- Front half of a hobby gearbox whose gears must stay visible. It carries a split nose with the output axle. 30,000 a year.
- Datum: floor under that axle (z 8.8); x back, y across, z up, mm.
- Rear half: joint at x 17.5; two 2 mm screws at y ±13.8, z 18.8.
- Two gear pins, 2 × 18: y ±5, z 25.8, front ends at x 7.1. Gears push forward to x 11.1.
- Worm shaft: z 15.3. Its eyelet, 2.8 × 3, enters from the front; flange seat at x 4.2. At its rear, the output gear starts at x 11.2 and the gear's 4 mm clutch hub at x 10.3.
- Gear cover: snaps in from above, x 10.8–17.5, and rests on the side walls at z 31.2. Its two barbs catch at z 30.15, x 10.8–13.8, |y| 11.5–11.95.
- Nose halves close from ±y round x 5.3–9.1, |y| 5.5, z 10–22.2; below the axle |y| 4.9, over 6.0 from it. Side openings: z 10.6–14.6 and 16–20, rear edges x 6.9; z 5.6–8.8, rear edge x 7.7. Shaft bore 5.0, x 4.2–5.6.
- Mount clips hold down at z 14.5, x 11.2–16.6, |y| 14.3–15.1. The mount's front seats carry the case at z 4.5, x 9.1–10.7, |y| up to 11.5. A second mount, for the top, needs like rails at z 24.8.
- Rated load: 120 N pulling one nose half forward.

Visible gears and 30,000 a year point to clear ABS, injection moulded. Most walls are 1.2 mm; the front wall is 1.6 mm because the nose hangs on it.

A box with 1.2 mm walls and a web at shaft height fills the nose's rear room. Two hooks on each side of it, and one on each side of a foot below, reach into the nose's openings. Six windows through the front wall let the core form the hooks' backs, so no slides are needed.

The 120 N doesn't spread evenly: I estimate 56 N on the worst hook. At a 0.7 mm lever on a root 3.8 × 1.3 mm, that is 56 × 0.7 / 1.07 = 37 MPa, close to yield. Such a load should not last.

The eyelet sits in a 5 mm spigot that also centres the nose. The pin holes are 2.04 mm, each ending in a 1.5 mm lip that keeps its pin in. Sloping rails on the sides take the mount's clips.

The model, in CadQuery:

```python
"""Front case."""

from math import radians, sqrt, tan
import cadquery as cq

WALL, RIB = 1.2, 1.0
ROOF = 1.1  # of the gear cover, which closes the top: thinner than the walls, so that the wheels clear it by 0.3
DRAFT, ROUND_DRAFT = 0.6, 1.0  # beside gears and on long walls; on wide round walls and in bearings
CORNER, EDGE = 0.5, 0.7  # inside corners, outside edges
GAP = 0.1  # between neighbouring mouldings
SEAT = 0.04  # on the diameter of a seat that a metal part slides into
LEAD_IN = 0.3
SIDES = (1, -1)
MODULE = 0.5
PINION_TEETH, WHEEL_TEETH, OUTPUT_TEETH = 11, 29, 35
SHIFT = 0.3  # pinions out, acetal wheels in; the output gear keeps full teeth, which ABS needs to fill
SHAFT_D = 2.0
PIN_X = 7.1
PIN_LIP_D = 1.5
STACK_FRONT = 11.1
OUTPUT_X = 11.2
OUTPUT_FLOAT = (0.2, 0.3)  # before and behind the output gear's web: 0.35 is left when the worm shaft has moved its 0.15 forward, so the worm's thrust always goes to an eyelet
CLUTCH_X = 10.3
CLUTCH_D = 4.0
WORM_MODULE = 0.7
WORM_WHEEL_TEETH = 12
WORM_WHEEL_SHIFT = -0.15
WORM_PITCH_D = 4.8
WORM_WHEEL_R = WORM_MODULE * (WORM_WHEEL_TEETH / 2 + WORM_WHEEL_SHIFT)
EYELET_D = 2.8
EYELET_LENGTH = 3.0
SHAFT_WAY = 2.5
AXLE_Z = 8.8
SHAFT_Z = AXLE_Z + WORM_WHEEL_R + WORM_PITCH_D / 2
CENTRES = MODULE * (PINION_TEETH + WHEEL_TEETH) / 2
OUTPUT_CENTRES = MODULE * ((PINION_TEETH + OUTPUT_TEETH) / 2 + SHIFT)
PIN_Y = CENTRES / 2  # both gear shafts are as far from the motor as from each other, so the stack may begin on either
PIN_Z = SHAFT_Z + sqrt(OUTPUT_CENTRES**2 - PIN_Y**2)
CASE_FRONT = 9.1
SEAM = 17.5
FRONT_WALL = 1.6  # it carries the nose
CHAMBER_FRONT = CASE_FRONT + FRONT_WALL
CASE_HALF, CASE_BOTTOM, CASE_TOP = 14.2, 4.4, 34.9
BILGE_Z, EAVE_Z, ROOF_HALF, CASE_CORNER = 10.0, 30.0, 10.0, 2.2
KEEL_HALF = 6.4
RUNNER_Y = 11.5  # outer face of the two runners that the case stands on
LUG_Y, LUG_Z, LUG_D = 13.8, 18.8, 4.7
PIN_BOSS_D, PIN_BOSS_X, PIN_WEB_X, PAD_D = 4.8, 6.5, 7.5, 3.8
SPIGOT_D, SPIGOT_X, SPIGOT_FOOT, THRUST_D, HUB_ROOM = 5.0, 4.2, 0.7, 7.0, 0.6
BOX_HALF, BOX_BOTTOM, BOX_TOP = 5.4, 10.1, 22.1  # the nose halves close round this
HOOK_X = 5.6
HOOK_LIP = 1.3
HOOK_HEIGHT = 3.8
HOOK_PITCH = 5.4
HOOK_LEVELS = [SHAFT_Z + s * HOOK_PITCH / 2 for s in SIDES]
FOOT_X, FOOT_HALF, FOOT_TOP, FOOT_R = 5.1, 4.7, 8.7, 6.1  # the keel runs on under the box, up to this radius about the axle
FOOT_WALL = 1.8
FOOT_HOOK_BOTTOM, FOOT_HOOK_BACK, FOOT_HOOK_ROOT = 6.0, 7.6, 0.4  # its hooks lie below the axle, those of the box above it
RAIL_X, RAIL_Z, RAIL_HEIGHT, RAIL_LAND, RAIL_OUT = 10.5, 14.5, 1.5, 0.4, 0.9
LID_Z = 31.2  # where the gear cover meets the side walls
LEG_Y = 11.4
LEG_LENGTH = 3.0
LEDGE_Z = 30.2
CLEARANCE = 2.2


def rearward(x):
    """A workplane across the unit that looks to the motor; sketches on it are in (y, z)."""
    return cq.Workplane(cq.Plane(origin=(x, 0, 0), xDir=(0, 1, 0), normal=(1, 0, 0)))


def forward(x):
    """A workplane across the unit that looks to the nose; sketches on it are in (-y, z)."""
    return cq.Workplane(cq.Plane(origin=(x, 0, 0), xDir=(0, -1, 0), normal=(-1, 0, 0)))


def both_sides(points):
    """A symmetric outline from its right half, given from the bottom up."""
    return [*points, *((-u, v) for u, v in reversed(points))]


def corners(u0, u1, v0, v1):
    return [(u0, v0), (u1, v0), (u1, v1), (u0, v1)]


def edges_at(part, x):
    """The edges that lie in one plane across the unit."""
    return part.edges().filter(lambda e: abs(e.Center().x - x) < 0.01)


def case_outline(inset=0.0):
    """The eight-sided section of the gear chamber; an inset of one wall leaves the thinner roof."""
    top = CASE_TOP + inset * (1 - ROOF / WALL)
    points = both_sides([(KEEL_HALF, CASE_BOTTOM), (CASE_HALF, BILGE_Z), (CASE_HALF, EAVE_Z), (ROOF_HALF, top)])
    outline = cq.Sketch().polygon([*points, points[0]]).vertices().fillet(CASE_CORNER).reset()
    if inset:
        outline = outline.wires().offset(-inset, mode="i").reset()
    return outline


def lid_seat():
    """The room that the gear cover takes out of the front case; its floor falls towards the seam."""
    front = CHAMBER_FRONT
    fall = (SEAM - front) * tan(radians(DRAFT))
    return (
        cq.Workplane("XZ")
        .polyline([(front, LID_Z + fall), (SEAM, LID_Z), (SEAM, CASE_TOP + 1), (front, CASE_TOP + 1)])
        .close()
        .extrude(CASE_HALF + 2, both=True)
    )


def hook_windows():
    """Openings in the front wall through which the mould forms the backs of the six nose hooks."""
    upper = (
        forward(CHAMBER_FRONT)
        .pushPoints([(s * (BOX_HALF + HOOK_LIP / 2), z) for s in SIDES for z in HOOK_LEVELS])
        .rect(HOOK_LIP + 2 * GAP, HOOK_HEIGHT + GAP)
        .extrude(CHAMBER_FRONT - HOOK_X - HOOK_LIP, taper=DRAFT)
    )
    upper = edges_at(upper, HOOK_X + HOOK_LIP).filter(lambda e: abs(e.Center().y) < BOX_HALF).fillet(0.25)
    lower = (
        forward(CHAMBER_FRONT + CORNER)
        .pushPoints([(s * (FOOT_HALF + HOOK_LIP / 2), (FOOT_HOOK_BOTTOM + FOOT_TOP) / 2) for s in SIDES])
        .rect(HOOK_LIP + 2 * GAP, FOOT_TOP - FOOT_HOOK_BOTTOM + GAP)
        .extrude(CHAMBER_FRONT + CORNER - FOOT_HOOK_BACK, taper=DRAFT)
    )
    lower = edges_at(lower, FOOT_HOOK_BACK).filter(lambda e: abs(e.Center().y) < FOOT_HALF).fillet(FOOT_HOOK_ROOT)
    return upper.union(lower)


def foot():
    """The keel's end under the nose: a cored block with a hook on each side, whose front follows the worm wheel's room."""
    root = CASE_FRONT + EDGE
    block = (
        forward(root)
        .polyline(corners(-FOOT_HALF, FOOT_HALF, CASE_BOTTOM + (SEAM - root) * tan(radians(DRAFT)), FOOT_TOP))
        .close()
        .extrude(root - FOOT_X, taper=DRAFT)
    )
    hooks = (
        forward(root)
        .polyline(corners(-FOOT_HALF - HOOK_LIP, FOOT_HALF + HOOK_LIP, FOOT_HOOK_BOTTOM, FOOT_TOP))
        .close()
        .extrude(root - FOOT_X, taper=DRAFT)
    )
    wheel_room = cq.Workplane("XZ", origin=(0, 0, AXLE_Z)).circle(FOOT_R).extrude(CASE_HALF, both=True)
    core = (
        rearward(FOOT_X)
        .center(0, (CASE_BOTTOM + FOOT_TOP) / 2)
        .placeSketch(
            cq.Sketch()
            .rect(2 * (FOOT_HALF - FOOT_WALL), FOOT_TOP - CASE_BOTTOM - 2 * WALL)
            .vertices()
            .fillet(CORNER)
            .reset()
        )
        .extrude(CASE_FRONT - FOOT_X, taper=DRAFT)
    )
    return block.union(hooks).cut(wheel_room).cut(core)


def runners():
    """The two runners under the chamber's lower slopes."""
    slope = (BILGE_Z - CASE_BOTTOM) / (CASE_HALF - KEEL_HALF)
    return (
        forward(SEAM)
        .polyline([
            *((y, CASE_BOTTOM) for y in (RUNNER_Y - WALL, RUNNER_Y)),
            *((y, CASE_BOTTOM + (y - KEEL_HALF) * slope + WALL) for y in (RUNNER_Y, RUNNER_Y - WALL)),
        ])
        .close()
        .extrude(SEAM - CASE_FRONT, taper=DRAFT)
        .mirror("XZ", union=True)
    )


inner, depth = CHAMBER_FRONT, SEAM - CASE_FRONT
lugs = [(s * LUG_Y, LUG_Z) for s in SIDES]
pins = [(s * PIN_Y, PIN_Z) for s in SIDES]

case = forward(SEAM).placeSketch(case_outline()).extrude(depth, taper=DRAFT)
case = case.faces("<X").edges().fillet(EDGE)

# Runners, screw lugs, and the rails that a mount clips over, below or on top
case = case.union(runners())
case = case.union(forward(SEAM).pushPoints(lugs).circle(LUG_D / 2).extrude(depth, taper=DRAFT))
rails = (
    forward(SEAM)
    .polyline([
        (CASE_HALF - WALL / 2, RAIL_Z - RAIL_HEIGHT),
        (CASE_HALF + RAIL_OUT, RAIL_Z - RAIL_LAND),
        (CASE_HALF + RAIL_OUT, RAIL_Z),
        (CASE_HALF - WALL / 2, RAIL_Z),
    ])
    .close()
    .extrude(SEAM - RAIL_X, taper=DRAFT)
    .mirror("XZ", union=True)
    .mirror("XY", (0, 0, (CASE_BOTTOM + CASE_TOP) / 2), union=True)
)
case = case.union(rails)
case = case.cut(forward(SEAM).placeSketch(case_outline(WALL)).extrude(SEAM - inner, taper=DRAFT))

# A ledge under each shoulder takes a barb of the gear cover
case = case.union(
    rearward(inner)
    .pushPoints([(s * (LEG_Y + GAP + WALL / 2), LEDGE_Z + WALL / 2) for s in SIDES])
    .rect(WALL, WALL)
    .extrude(LEG_LENGTH + 2 * GAP, taper=DRAFT)
)
case = edges_at(case, inner).filter(lambda e: e.Center().z < LEDGE_Z - GAP).fillet(CORNER)
case = case.cut(lid_seat())
case = case.union(rearward(inner).pushPoints(lugs).circle(LUG_D / 2 - GAP).extrude(SEAM - inner, taper=DRAFT))

# Round-nosed bosses of the two gear shafts with a web between them, and thrust pads inside
case = case.union(
    forward(CASE_FRONT)
    .pushPoints(pins)
    .circle(PIN_BOSS_D / 2)
    .extrude(CASE_FRONT - PIN_BOSS_X, taper=2)
    .faces("<X")
    .edges()
    .fillet(CORNER)
)
case = case.union(
    forward(CASE_FRONT).center(0, PIN_Z).rect(2 * PIN_Y, RIB).extrude(CASE_FRONT - PIN_WEB_X, taper=ROUND_DRAFT)
)
case = case.union(rearward(inner).pushPoints(pins).circle(PAD_D / 2).extrude(STACK_FRONT - inner))

# A webbed box fills the nose's rear end; two hooks on each of its sides reach into the nose halves
case = case.union(
    forward(CASE_FRONT)
    .polyline(corners(-BOX_HALF, BOX_HALF, BOX_BOTTOM, BOX_TOP))
    .close()
    .extrude(CASE_FRONT - HOOK_X, taper=DRAFT)
)
case = case.union(
    forward(CASE_FRONT)
    .pushPoints([(0, z) for z in HOOK_LEVELS])
    .rect(2 * (BOX_HALF + HOOK_LIP), HOOK_HEIGHT)
    .extrude(CASE_FRONT - HOOK_X, taper=DRAFT)
)
pocket = corners(WALL - BOX_HALF, BOX_HALF - WALL, BOX_BOTTOM + WALL, BOX_TOP - WALL)
pockets = (
    cq.Sketch()
    .polygon([*pocket, pocket[0]])
    .push([(0, SHAFT_Z)])
    .rect(2 * BOX_HALF, WALL, mode="s")
    .reset()
    .vertices()
    .fillet(CORNER)
    .reset()
)
case = case.cut(rearward(HOOK_X).placeSketch(pockets).extrude(CASE_FRONT - HOOK_X, taper=DRAFT))
case = (
    edges_at(case, CASE_FRONT)
    .filter(lambda e: e.geomType() == "LINE" and e.BoundingBox().zlen < 0.01)
    .filter(lambda e: abs(e.Length() - 2 * BOX_HALF) < GAP)
    .fillet(CORNER)
)
case = case.union(foot())
case = case.cut(hook_windows())

# Spigot: the nose's pilot and the seat of the front shaft's rear eyelet
case = case.union(
    forward(CASE_FRONT).center(0, SHAFT_Z).circle(SPIGOT_D / 2).extrude(CASE_FRONT - SPIGOT_X, taper=DRAFT)
)
case = case.union(
    cq.Workplane(obj=cq.Solid.makeCone(
        SPIGOT_D / 2 + SPIGOT_FOOT,
        SPIGOT_D / 2 - GAP,
        2 * SPIGOT_FOOT,
        cq.Vector(CASE_FRONT, 0, SHAFT_Z),
        cq.Vector(-1, 0, 0),
    ))
)

# A ring keeps the output gear off the wall; the clutch hub runs free inside it
case = case.union(
    rearward(inner).center(0, SHAFT_Z).circle(THRUST_D / 2).extrude(OUTPUT_X - OUTPUT_FLOAT[0] - inner)
)
case = (
    case.copyWorkplane(rearward(OUTPUT_X))
    .pushPoints([(0, SHAFT_Z)])
    .hole(CLUTCH_D + HUB_ROOM, OUTPUT_X - CLUTCH_X + HUB_ROOM)
)

# Holes: screws, gear shafts with a lip that keeps them in, front shaft
case = case.cut(
    forward(SEAM)
    .pushPoints(lugs)
    .circle(CLEARANCE / 2 + depth * tan(radians(DRAFT)))
    .extrude(depth, taper=DRAFT)
)
case = (
    case.copyWorkplane(rearward(STACK_FRONT))
    .pushPoints(pins)
    .cskHole(SHAFT_D + SEAT, SHAFT_D + 2 * LEAD_IN, 90, STACK_FRONT - PIN_X)
    .pushPoints(pins)
    .hole(PIN_LIP_D, STACK_FRONT - PIN_BOSS_X)
)
case = (
    case.copyWorkplane(forward(SPIGOT_X))
    .pushPoints([(0, SHAFT_Z)])
    .cskHole(EYELET_D + SEAT, EYELET_D + 2 * LEAD_IN, 90, EYELET_LENGTH)
)
way = OUTPUT_X - SPIGOT_X
case = case.cut(
    forward(SPIGOT_X + EYELET_LENGTH + way)
    .center(0, SHAFT_Z)
    .circle(SHAFT_WAY / 2 + way * tan(radians(ROUND_DRAFT)))
    .extrude(way, taper=ROUND_DRAFT)
)

result = case
```
